A servo motor needs its shaft: 3,500 rpm, 14 Nm peak. z runs rearward from the mounting face.

The drive end is 14 k6, plain, z -30 to 0, with an M5 centre thread; 400 N radial acts at z -15. Going rearward it carries:
- a lip seal on 17, z 3.5–8.5
- a 17 x 12 bearing, z 12–24, with a 0.5 shim and a circlip in front
- a rotor core, z 30–144, fitted from the front, keyway 4 wide; its bore is 22 for the first 20 mm, then 22.5
- a 15 x 11 bearing, z 151–162, with a circlip behind
- two hubs, bore 12, z 187–226, on one 4 x 4 x 25 key, clamped by an M10 x 0.75 nut
- a clamp hub, bore 8, z 253–261.

The bearings' centres are at z 18 and 156.5. The core and the hubs must keep the same angle to each other. We make 3,000 a year.

The drive end is stressed the most. Its weakest section is the grinding relief at its shoulder, 13.4 across, where 400 N x 15 mm = 6 Nm of bending and 14 Nm of torque together give 57 MPa. That is low for C45, so plain bar is strong enough. It is too soft for the lip seal, though: plain C45 has about 200 HB, the lip needs at least 45 HRC (about 420 HB), and it would wear a groove and leak. So the 17 seat is induction-hardened to at least 45 HRC from z 3 to 9, at least 0.5 deep after grinding. This band ends 1.5 short of the front circlip's groove, so the groove's corners stay tough. The shaft is turned on centres, threaded and milled, then the band is hardened, and last the drive end and the seats for bearings and core are ground.

A collar 26 across at z 144–147 stops the core. The core's seat has two diameters, 22.04 and 22.54, so the core slides on freely and is pressed only over its last 20 mm.

Behind the collar every step is smaller than the one before: 19, 15, 14.5, 12, 10, 9 and 8. Bearing, hubs, nut and clamp hub all pass on from the rear. The two keyways are milled in line, which fixes the angle between core and hubs.

The model, in build123d:

```python
"""Shaft."""

from math import cos, radians, sin, tan
from build123d import *

LEAD = 0.5  # lead-in chamfer
SLIDE_PLAY = 0.02
END_PLAY = 0.1  # behind circlips and retaining rings that have no shim or spring
BEARING_GRIP = 0.005  # k5
PITCH = {2.5: 0.45, 3: 0.5, 4: 0.7, 5: 0.8, 10: 0.75}
FRONT_BEARING = (17, 40, 12)  # 6203
FRONT_BEARING_Z = 12
SHIM_T = 0.5
SHEET_T = 0.5
SHEETS = 216
STACK_Z = 33
STACK_END_Z = STACK_Z + SHEETS * SHEET_T
CORE_BORE = 22
CORE_REAR_BORE = 22.5
CORE_LAND = 20
CORE_GRIP = 0.04
CORE_KEY_L = 100
END_PLATE_T = 3
REAR_BEARING = (15, 35, 11)  # 6202
REAR_BEARING_Z = 151
BRAKE_HUB_Z = 187
TACHO_HUB_END_Z = 226
DRIVE_D, DRIVE_L, CENTRE_THREAD_DEPTH, CENTRE_SINK_D = 14, 30, 12.5, 7.5
FRONT_SHOULDER_D, CORE_SEAT_Z, COLLAR_D, COLLAR_T, REAR_SHOULDER_D = 21, 29, 26, 3, 19
NECK_D, NECK_Z, HUB_SEAT_D, TAIL_D, TAIL_Z, STUB_D, SHAFT_END_Z = 14.5, 165, 12, 9, 233, 8, 261
NUT_D = 10
NUT_RELIEF_D = 8.9
RELIEF_W, RELIEF_DEPTH = 2, 0.3
KEY_W = 4
KEY_L = 25
KEY_Z = 201.5
KEYWAY_DEPTH = 2.5
CIRCLIP = {6: (5.7, 0.7, 0.9), 15: (14.3, 1, 1.3), 17: (16.2, 1, 1.3)}  # DIN 471: groove, thickness, groove width; the widths are those of stock blades
COUPLING_Z = 253


def polar(radius, angle):
    return (-radius * sin(radians(angle)), radius * cos(radians(angle)))


def radial(angle, radius, z):
    """A plane on a cylinder about the axis, looking outward."""
    return Plane((*polar(radius, angle), z), x_dir=(0, 0, 1), z_dir=(*polar(1, angle), 0))


def level(z, way=1):
    """A plane across the axis, looking rearward (1) or toward the drive end (-1)."""
    return Plane((0, 0, z), x_dir=(1, 0, 0), z_dir=(0, 0, way))


def outline(points, plane=Plane.XY):
    """A closed outline; a third number rounds that corner."""
    with BuildSketch(plane) as sketch:
        with BuildLine():
            Polyline([p[:2] for p in points], close=True)
        make_face()
        for x, y, *corner in points:
            if corner:
                fillet(sketch.vertices().sort_by_distance((x, y, 0))[0], corner[0])
    return sketch.sketch


def section(contour, to_radius=None):
    """The half section of a round piece, or what lies between a contour and a radius."""
    ends = [] if to_radius is None else [(to_radius, contour[-1][1]), (to_radius, contour[0][1])]
    return outline([*contour, *ends], Plane.XZ)


def ring_section(bore, outside, z0, z1, corner=None):
    corners = ((bore / 2, z0), (outside / 2, z0), (outside / 2, z1), (bore / 2, z1))
    return section([(*p, corner) if corner else p for p in corners])


def drill_depth(thread, depth):
    return depth + 2 * PITCH[thread]


def tapped(thread, depth):
    """A blind tapped hole below z = 0, with the tap drill's run-out and point."""
    core, floor = (thread - PITCH[thread]) / 2, -drill_depth(thread, depth)
    with BuildPart() as hole:
        revolve(section([(0, 0), (thread / 2, 0), (thread / 2, -depth), (core, -depth), (core, floor), (0, floor - core * tan(radians(31)))]), Axis.Z)
    return hole.part


def circlip_groove(clip, face_z, way, play=END_PLAY):
    """(root diameter, from z, to z) of the groove whose circlip bears on face_z."""
    root, thickness, width = clip
    far = face_z + way * (thickness + play)
    return (root, *sorted((far, far - way * width)))


FRONT_BEARING_END_Z = FRONT_BEARING_Z + FRONT_BEARING[2]
ROTOR_REAR_Z = STACK_END_Z + END_PLATE_T
REAR_BEARING_END_Z = REAR_BEARING_Z + REAR_BEARING[2]
CORE_LAND_Z, NUT_RELIEF_Z = ROTOR_REAR_Z - CORE_LAND, TACHO_HUB_END_Z - RELIEF_W
KEYS = [(CORE_BORE, CORE_KEY_L, (STACK_Z + STACK_END_Z) / 2), (HUB_SEAT_D, KEY_L, KEY_Z)]  # seat, length, middle
GROUND_SEATS = [  # diameter, from, to
    (DRIVE_D + BEARING_GRIP, -DRIVE_L, 0), (FRONT_BEARING[0] + BEARING_GRIP, 0, FRONT_BEARING_END_Z),  # under the lip seal, z 3 to 9, induction-hardened to at least 45 HRC before grinding
    (CORE_BORE + CORE_GRIP, CORE_SEAT_Z, CORE_LAND_Z), (CORE_REAR_BORE + CORE_GRIP, CORE_LAND_Z, ROTOR_REAR_Z), (REAR_BEARING[0] + BEARING_GRIP, REAR_BEARING_Z, NECK_Z),
]
SHAFT_GROOVES = [
    (DRIVE_D - 2 * RELIEF_DEPTH, -RELIEF_W, 0), circlip_groove(CIRCLIP[17], FRONT_BEARING_Z - SHIM_T, -1, 0),
    (FRONT_BEARING[0] - 2 * RELIEF_DEPTH, FRONT_BEARING_END_Z - RELIEF_W, FRONT_BEARING_END_Z),
    (CORE_BORE - 2 * RELIEF_DEPTH, CORE_LAND_Z - RELIEF_W, CORE_LAND_Z), (CORE_REAR_BORE - 2 * RELIEF_DEPTH, ROTOR_REAR_Z - RELIEF_W, ROTOR_REAR_Z),
    (REAR_BEARING[0] - 2 * RELIEF_DEPTH, REAR_BEARING_Z, REAR_BEARING_Z + RELIEF_W), circlip_groove(CIRCLIP[15], REAR_BEARING_END_Z, 1), (NUT_RELIEF_D, NUT_RELIEF_Z, TACHO_HUB_END_Z),
]
TAIL_CENTRE_D = 3


def stepped(steps, end_z, ground=(), stock=0):
    """The contour of a shaft from its end to its collar: (diameter, z where it starts), each step with a lead-in."""
    way, contour = (1 if end_z > steps[0][1] else -1), []
    for (d, z), after in zip(steps, [z for _, z in steps[1:]] + [end_z]):
        rise, extra = d / 2 - (contour[-1][0] if contour else 0), stock * (d in ground)
        lead, start = (rise, []) if rise < 1.2 * LEAD else (LEAD, [(d / 2 - LEAD, z)])
        contour += [*start, (d / 2 + extra, z + way * (lead + extra)), (d / 2 + extra, after)]
    return contour


def shaft_contours(stock=0):
    """The drive end and the tail, each from its tip to the collar; stock is left on the seats that are ground."""
    ground = drive, front, core, land, rear = [d for d, _, _ in GROUND_SEATS]
    middle = ROTOR_REAR_Z + COLLAR_T / 2
    return (
        stepped([(drive, -DRIVE_L), (front, 0), (FRONT_SHOULDER_D, FRONT_BEARING_END_Z), (core, CORE_SEAT_Z), (land, CORE_LAND_Z), (COLLAR_D, ROTOR_REAR_Z)], middle, ground, stock),
        stepped([(STUB_D - SLIDE_PLAY, SHAFT_END_Z), (TAIL_D, COUPLING_Z), (NUT_D, TAIL_Z), (HUB_SEAT_D - SLIDE_PLAY, NUT_RELIEF_Z), (NECK_D, BRAKE_HUB_Z), (rear, NECK_Z),
                 (REAR_SHOULDER_D, REAR_BEARING_Z), (COLLAR_D, ROTOR_REAR_Z + COLLAR_T)], middle, ground, stock),
    )


def make_key(seat, length, z):
    with BuildPart() as key:
        with BuildSketch(radial(0, seat / 2 - KEYWAY_DEPTH, z)):
            SlotOverall(length, KEY_W)
        extrude(amount=KEY_W)
    return key.part


drive, tail = shaft_contours()
with BuildPart() as shaft:
    revolve(section([*drive[:-1], *tail[-2::-1]], 0), Axis.Z)
    for root, z0, z1 in SHAFT_GROOVES:
        revolve(ring_section(root, COLLAR_D, z0, z1), Axis.Z, mode=Mode.SUBTRACT)
    with Locations(level(-DRIVE_L, -1)):
        add(tapped(5, CENTRE_THREAD_DEPTH), mode=Mode.SUBTRACT)
    for d, z, way in ((CENTRE_SINK_D, -DRIVE_L, 1), (TAIL_CENTRE_D, SHAFT_END_Z, -1)):
        revolve(section([(0, z), (d / 2, z), (0, z + way * d / 2 / tan(radians(30)))]), Axis.Z, mode=Mode.SUBTRACT)
    for key in KEYS:
        add(make_key(*key), mode=Mode.SUBTRACT)

result = shaft.part
```
